A tailless drone needs upright area at its wing tips to keep it straight. Design the right-hand winglet; 60 a year.

Datum: x forward, y outboard from the aircraft's centreline, z up from the wing's chord plane.
- Wing tip at y 990: leading edge x −220, trailing edge x −411, crest z 15. The section's lines are supplied. The outside must run on without a step.
- The wing is open there. Its skins are 0.75 mm thick, and the inside is free from y 970 outward. The wing's spar ends at y 969.
- Area seen from the side: at least 0.018 m².
- Span limit: nothing beyond y 1,250.
- Load: about 10 N sideways in a gust at 100 km/h, besides handling.

Every gram sits at the end of the wing, so keep it light. Sun and rain.

The shape bends from flat to nearly upright while it tapers, and it must be hollow to be light. Sintered PA12 does that in one piece, with no mould. Bare, it would turn brittle in the sun, so the blade is painted; the spigot stays bare for the glue.

The root carries on the wing's section. Over the first 60 mm or so the blade curves up, and it ends canted 82 degrees at z 140, y 1,065. The chord shrinks from 191 to 30 mm and sweeps aft. That gives about 0.020 m² from the side.

The wall is 0.8 mm. The last 11 mm are solid, since the section there is too thin to hollow.

An 18 mm spigot goes into the wing, set 0.9 mm under its outer surface: skin plus glue. With 10 N acting about 70 mm up, the joint takes 0.7 N m, spread over most of the chord. The spigot is hollow and open to the blade, so the powder can come out.

The model, in CadQuery:

```python
"""Right winglet. Here y points to the left wing, so the part lies at negative y: the brief's y 990 is y = -990."""

import math
import cadquery as cq

TAIL_X = -372
SLICE_IN, SLICE_OUT, TIP_Y = 360, 432, 990  # the two module joints and the winglet's root
HULL = (  # x, half width, height
    (-430, 0, 0), (TAIL_X, 36, 31), (-280, 59, 46), (-180, 77, 64), (0, 96, 94), (130, 113, 108),
    (220, 124, 105), (300, 114, 87), (380, 86, 64), (425, 55, 45), (452, 0, 0))
WING = (  # y, leading edge, trailing edge, height
    (0, 310, -330, 64), (80, 298, -290, 64), (120, 263, -266, 60), (160, 225, -250, 47), (200, 198, -245, 39), (250, 170, -247, 34),
    (SLICE_IN, 112, -257, 30), (SLICE_OUT, 74, -267, 28), (480, 49, -278, 27), (740, -88, -346, 21), (1000, -225, -414, 15))
BLEND = ((-400, 1), (-350, 1), (-270, 1300), (0, 2200), (250, 3600), (460, 3600))  # x, size of the fillet between hull and wing
BELLY = ((-430, 1), (-340, 1), (-150, 1.05), (50, 1.12), (200, 0.98), (330, 0.9), (452, 0.9))  # x, depth of the belly over height of the back
BELLY_SHARE = ((0, 1), (40, 1), (130, 0.4), (230, 0), (1100, 0))  # y, how far the underside follows the belly
TRAILING = 0.6  # half the trailing edge's thickness
PANEL_SKIN = 0.75
BOND = 0.15  # bond line under the skins
SHELL, THIN_SHELL = 1.0, 0.8
WINGLET = (  # length along it, y, z, cant, leading edge, trailing edge, height
    (0, TIP_Y, 0, 0, -220, -411, 15.2), (16, 1006, 3, 20, -229, -416, 14), (35, 1021, 14, 46, -239, -422, 11.5), (63, 1036, 38, 64, -255, -433, 9),
    (108, 1051, 80, 75, -297, -449, 6.5), (145, 1060, 116, 80, -349, -460, 4.5), (162, 1064, 133, 82, -394, -465, 3), (169, 1065, 140, 82, -436, -466, 1.4))
SPIGOT, WINGLET_HOLLOW = 18, (1, 158)  # from and to along it: its tip is solid


def tangents(rows):
    rates = [[(v - u) / (b[0] - a[0]) for u, v in zip(a, b)] for a, b in zip(rows, rows[1:])]
    between = [[2 * p * q / (p + q) if p * q > 0 else 0 for p, q in zip(a, b)] for a, b in zip(rates, rates[1:])]
    return [r[0] for r in rows], [rates[0], *between, rates[-1]]


def faired(rows, x):
    """The row at x, on fair curves that pass through the given rows and never overshoot them."""
    places, slopes = tangents(rows)
    k = min(max(sum(place <= x for place in places) - 1, 0), len(rows) - 2)
    step = places[k + 1] - places[k]
    t = min(max((x - places[k]) / step, 0), 1)
    return [(1 + 2 * t) * (1 - t) ** 2 * a + t * (1 - t) ** 2 * step * p + t * t * (3 - 2 * t) * b + t * t * (t - 1) * step * q
            for a, b, p, q in zip(rows[k], rows[k + 1], slopes[k], slopes[k + 1])][1:]


def steps(first, last, count, close_at_ends=False):
    shares = [k / count for k in range(count + 1)]
    return [first + (last - first) * ((1 - math.cos(math.pi * s)) / 2 if close_at_ends else s) for s in shares]


def thickness(f):
    """The aerofoil's upper side at the share f of its chord; 1 at its crest."""
    return 3 * math.sqrt(f) * (1 - f) * (1 - 0.4 * f)


def underside(f):
    """The lower side over the upper: flat in front, full behind, which gives a tailless wing its reflex."""
    s = min(f / 0.85, 1)
    return 0.45 + 0.55 * s * s * (3 - 2 * s)


HULL_SQUARED = tuple((x, h * h, h / w if w else 0.85) for x, w, h in HULL)  # squares close both ends round


def crown(x, y):
    """Square of the back's height: an elliptical hull, filleted into the wing. Negative outside the plan."""
    square, ratio = faired(HULL_SQUARED, x)
    hull = square - (ratio * y) ** 2 - 70 * max(x - HULL[-1][0], HULL[0][0] - x, 0)
    lead, trail, top = faired(WING, abs(y))
    f = (lead - x) / (lead - trail)
    wing = top ** 2 * (9 * f if f < 0 else 3 * (1 - f) if f > 1 else thickness(f) ** 2)
    (fillet_size,) = faired(BLEND, x)
    return max(hull, wing) + max(fillet_size - abs(hull - wing), 0) ** 3 / (6 * fillet_size ** 2)


def height(x, y, side=1, depth=0.0):
    """z of the upper (side 1) or lower (side -1) surface, or of the surface that lies depth under it."""
    if depth:
        slope = [(height(x + a, y + b, side) - height(x - a, y - b, side)) / 2 for a, b in ((1, 0), (0, 1))]
        return height(x, y, side) - side * depth * math.hypot(1, *slope)
    lead, trail, _ = faired(WING, abs(y))
    f = min(max((lead - x) / (lead - trail), 0), 1)
    (share,) = faired(BELLY_SHARE, abs(y))
    ratio = 1 if side > 0 else share * faired(BELLY, x)[0] + (1 - share) * underside(f)
    return side * (ratio * math.sqrt(max(crown(x, y), 0)) + TRAILING * f * f)


def contour(places, upper, lower):
    """A closed outline in the XY plane between two curves over the same places."""
    sides = [[cq.Vector(x, z(x), 0) for x in places] for z in (upper, lower)]
    above, below = (cq.Edge.makeSpline(points, parameters=list(range(len(points)))) for points in (sides[0], sides[1][::-1]))
    ends = [cq.Edge.makeLine(sides[a][k], sides[1 - a][k]) for a, k in ((0, -1), (1, 0)) if (sides[0][k] - sides[1][k]).Length > 1e-3]
    return cq.Wire.assembleEdges([above, ends[0], below, *ends[1:]])


def aerofoil(lead, trail, top, wall=0.0):
    """A wing section in the XY plane, or the room inside its wall."""
    def z(x, side):
        f = min(max((lead - x) / (lead - trail), 0), 1)
        return side * (top * thickness(f) * (underside(f) if side < 0 else 1) + TRAILING * f * f - wall)
    first, last = (0.02 + 0.15 * wall / top, 1 - 0.6 * (wall + 0.1) / top) if wall else (0, 1)
    return contour(steps(lead + (trail - lead) * first, lead + (trail - lead) * last, 16, True), lambda x: z(x, 1), lambda x: z(x, -1))


def across(y):
    """The upright plane at y, with x forward and its own y up."""
    return cq.Location(cq.Plane(origin=(0, y, 0), xDir=(1, 0, 0), normal=(0, -1, 0)))


def wing_room(spans, depth, nose, rear):
    """The wing's inside through the given stations, depth under the skin and cut off blunt at both edges."""
    wires = []
    for y in spans:
        lead, trail, _ = faired(WING, y)
        places = steps(lead - nose, lead + (trail - lead) * rear, 20, True)
        wires.append(contour(places, lambda x: height(x, y, 1, depth), lambda x: height(x, y, -1, depth)).moved(across(y)))
    return cq.Solid.makeLoft(wires)


def winglet_section(length, wall=0.0):
    y, z, cant, lead, trail, top = faired(WINGLET, length)
    return aerofoil(lead, trail, top, wall).moved(cq.Location((0, y, z), (1, 0, 0), cant) * across(0))


def make_left_winglet():
    lengths = steps(0, WINGLET[-1][0], 30, True)
    hollow = [s for s in lengths if WINGLET_HOLLOW[0] < s < WINGLET_HOLLOW[1]]
    return (
        cq.Workplane(obj=cq.Solid.makeLoft([winglet_section(s) for s in lengths]))
        .union(wing_room(steps(TIP_Y - SPIGOT, TIP_Y, 2), PANEL_SKIN + BOND, 6, 0.88))
        .cut(cq.Solid.makeLoft([winglet_section(s, THIN_SHELL) for s in hollow]))
        .cut(wing_room(steps(TIP_Y - SPIGOT, TIP_Y + 4, 2), PANEL_SKIN + BOND + SHELL, 20, 0.78))
    )


result = make_left_winglet().mirror("XZ")
```
